A rotor that winds tape at 500 rpm carries its roll on one side and a counterweight on the other. This part holds the counterweight.

From the rotor's axis, with Y toward the roll, the carrier offers a flat front face of 45.75 mm radius and two M4 threads at (±12, −40.5). The weight is a steel cylinder 22 mm across and 84 g, tapped M5 in its foot. It stands on the arm's front at (0, −78), with its centre of mass 14.5 mm ahead of that face. Spin pulls it outward with 0.084 × 0.078 × 52.4² = 18 N.

Behind the arm, a fixed cover lies 4.9 mm back from the plane of the carrier's face, and axle tips near the carrier's rim come within 2.4 mm of it. The lower harness jaw, also on the carrier, reaches down to y = −19, and to −30.3 at x = −34. Operators' hands come near the orbit, so leave nothing sharp. The yearly number is 200, for use indoors among lint.

A plain plate is enough here. The weight pulls 17 mm in front of the middle of a 5 mm plate, which gives 18 × 17 = 306 N mm. Beside the carrier's two countersinks 19 mm of width remains, so the stress is 306/(19 × 5²/6) = 4 MPa, very low for 6061-T6.

The thickness also has to take the screw heads. The M5 countersink for the weight is 2.85 mm deep and opens at the back, where the 5 mm head of a cap screw would strike the fixed cover. The two M4 countersinks open at the front, and their cones centre the arm on the carrier.

The arm is 37 mm wide and runs from y = −33.5, well clear of the jaw, to a full round end at y = −89.5. This end supports the weight's whole foot and shows no corner to a hand. The outline and holes are milled from flat bar in two set-ups.

The part in CadQuery (millimetres):

```python
"""Weight arm."""

import cadquery as cq

CLEAR = {2.5: 2.9, 3: 3.4, 4: 4.5, 5: 5.5, 6: 6.6}
SUNK_HEAD = 2.24  # head diameter over thread diameter
SEAM_EDGE = 0.3
ARM_T, ARM_ROOT, ARM_SCREW_X, ARM_SCREW_Y = 5, 33.5, 12, 40.5
ARM_SCREWS = [(-ARM_SCREW_X, -ARM_SCREW_Y), (ARM_SCREW_X, -ARM_SCREW_Y)]
WEIGHT_AT = (0, -78)
WEIGHT_ARM_W, WEIGHT_ARM_END, WEIGHT_ARM_R = 37, 89.5, 5


def countersink(places, d):
    """Clearance holes for ISO 10642 screws."""
    return places.cskHole(CLEAR[d], SUNK_HEAD * d, 90)


def weight_arm_profile():
    r = WEIGHT_ARM_W / 2
    return (
        cq.Workplane("XY")
        .moveTo(-r, -ARM_ROOT)
        .lineTo(r, -ARM_ROOT)
        .lineTo(r, r - WEIGHT_ARM_END)
        .threePointArc((0, -WEIGHT_ARM_END), (-r, r - WEIGHT_ARM_END))
        .close()
    )


arm = weight_arm_profile().extrude(ARM_T)
arm = arm.edges("|Z").edges(">Y").fillet(WEIGHT_ARM_R)
arm = arm.faces("|Z").edges().chamfer(SEAM_EDGE)
arm = countersink(arm.faces(">Z").workplane(origin=(0, 0, 0)).pushPoints(ARM_SCREWS), 4)
arm = countersink(arm.faces("<Z").workplane(origin=(*WEIGHT_AT, 0)), 5)

result = arm
```
